The cup carrier of a carton gripper spreads four suction cups below a gripper head. Datum is the head's axis and its underside. The head's foot is 34 x 38, with M4 threads on 24 x 28. The cups' M10 stems stand on a 120 x 66 grid. Two 8 mm stay rods run lengthwise above, on the centre line, 17 and 31 up, and end 84 from the axis. Clamps that grip the rods stand on the carrier and take M4 screws on the centre line at 28 and 42 to each side. Bearer blocks for the rod ends are 44 wide, with outer faces 82 from the axis and M4 threads 13 to each side, 10 and 55 up. A 3.1 kg carton may hang from the two cups at one end. The robot's payload is tight, so weight counts; 50 a year.

Cups below and rod ends above are joined by one folded strip: a flat floor with an upright cheek at each end, laser cut from 2 mm 5052, which bends well at a 3 mm inside radius.

The floor is 142 x 88, which leaves 11 mm of sheet beyond each cup's centre. It narrows to 44 at the bends, the width of the bearer blocks. The cheeks stand 67 high overall and bolt flat against them.

If one end's two cups carry the whole carton, 30 N acts 43 mm from the head's edge. The head's foot holds only 38 of the floor's 88 mm there. Over 38 x 2 mm that is 51 MPa and about 0.45 mm of sag, before the rods help; 5052-H32 bears 160 MPa before it yields.

The cheeks have 9 mm holes, so the rods slide in from outside and bear in the blocks, not on the thin sheet. Four 10 mm holes are cut through each cheek.

The model, in CadQuery:

```python
"""Cup tray. The origin is on the head's axis, at its underside; z points down, so cheeks and rods lie at negative z."""

import cadquery as cq

CLEAR = {2.5: 2.9, 3: 3.4, 4: 4.5, 5: 5.5, 6: 6.6, 8: 9, 10: 11}
HEAD_SCREWS = (24, 28)
TRAY, TRAY_THICK, TRAY_BEND, TRAY_CHEEK = (168, 88), 2, 3, (44, 67)
CROSS_ROD = 8
CROSS_RODS_Z = (-17, -31)
ROD_CLAMP_X = 35
CUP_GRID = (120, 66)

CLAMP_FEET = (-7, 7)
CLAMP_SCREWS = [(side * ROD_CLAMP_X + foot, 0) for side in (-1, 1) for foot in CLAMP_FEET]
CHEEK_HOLES, CHEEK_FIXINGS = ([(y, z) for y in (-13, 13) for z in rows] for rows in ((-24, -40), (-10, -55)))


def folded():
    """The bent sheet: a top with a cheek down each side, bent with an inside radius."""
    width, height = TRAY_CHEEK
    top = TRAY_THICK - height
    outside = (
        cq.Workplane("XY", origin=(0, 0, top))
        .box(TRAY[0], width, height, centered=(True, True, False))
        .edges("|Y and >Z")
        .fillet(TRAY_BEND + TRAY_THICK)
    )
    inside = (
        cq.Workplane("XY", origin=(0, 0, top))
        .box(TRAY[0] - 2 * TRAY_THICK, width, height - TRAY_THICK, centered=(True, True, False))
        .edges("|Y and >Z")
        .fillet(TRAY_BEND)
    )
    return outside.cut(inside)


plate = (
    cq.Workplane("XY")
    .rect(CUP_GRID[0] + 22, TRAY[1])
    .extrude(TRAY_THICK)
    .edges("|Z")
    .fillet(8)
)

tray = (
    folded()
    .union(plate)
    # holes through the top
    .copyWorkplane(cq.Workplane("XY", origin=(0, 0, TRAY_THICK)))
    .rarray(*CUP_GRID, 2, 2)
    .hole(10.5, TRAY_THICK)
    .rarray(*HEAD_SCREWS, 2, 2)
    .hole(CLEAR[4], TRAY_THICK)
    .pushPoints(CLAMP_SCREWS)
    .hole(CLEAR[4], TRAY_THICK)
    # holes through both cheeks
    .copyWorkplane(cq.Workplane("YZ", origin=(TRAY[0] / 2, 0, 0)))
    .pushPoints(CHEEK_HOLES)
    .hole(10, TRAY[0])
    .pushPoints(CHEEK_FIXINGS)
    .hole(CLEAR[4], TRAY[0])
    .pushPoints([(0, z) for z in CROSS_RODS_Z])
    .hole(CLEAR[CROSS_ROD], TRAY[0])
)

result = tray
```
